A fan's intake guard is a flat spiral of 3 mm wire with 10 mm gaps, and something radial has to hold those gaps. Twelve equal members will do it, 30° apart. Measured from the fan's axis, a centre disc reaches out to a radius of 34 mm, the spiral's inner ring is at 44 mm and its outer ring at 297 mm. The duct's bore has a radius of 303 mm.

The guard is held at its rim. Air drag on each member is at most 4 N, growing toward the rim. It stands outdoors behind a sprayer and is taken off for cleaning. 1,800 a year.

Every turn of the spiral has to be joined to every spoke, so round wire suits best: crossing wires touch at a point and can be resistance-welded quickly.

I use 4 mm S235 wire, cut to 280 mm from straightened stock. It runs from a radius of 20 mm to 300 mm. That gives 14 mm of lap on the centre disc, takes in the outer ring and stays 3 mm inside the duct's bore. At 20 mm the twelve inner ends are still 10 mm apart between centres, so they don't touch.

With drag centred about 200 mm out and support near 300 mm, 4 N gives 0.4 N·m at the middle, or 64 MPa. The ends are plain cuts, coated with the guard.

The part in build123d (millimetres):

```python
"""Guard spoke, along z. z = 0 is its inner end, 20 mm from the fan's axis."""

from functools import cache
from build123d import *

SPOKE_D = 4
SPOKE_R = (20, 300)
BASE = (Align.CENTER, Align.CENTER, Align.MIN)
CUT = Mode.SUBTRACT


def span(pair):
    return pair[1] - pair[0]


def sleeve(d, bore, length, edge=0):
    """Ring or round tube along z from 0; with no bore, a solid rod."""
    with BuildPart() as ring:
        Cylinder(d / 2, length, align=BASE)
        if bore:
            Cylinder(bore / 2, length, align=BASE, mode=CUT)
        if edge:
            chamfer([e for e in ring.edges().filter_by(GeomType.CIRCLE) if abs(e.radius - d / 2) < 1e-6], edge)
    return ring.part


@cache
def make_guard_spoke():
    return sleeve(SPOKE_D, 0, span(SPOKE_R))


result = make_guard_spoke()
```
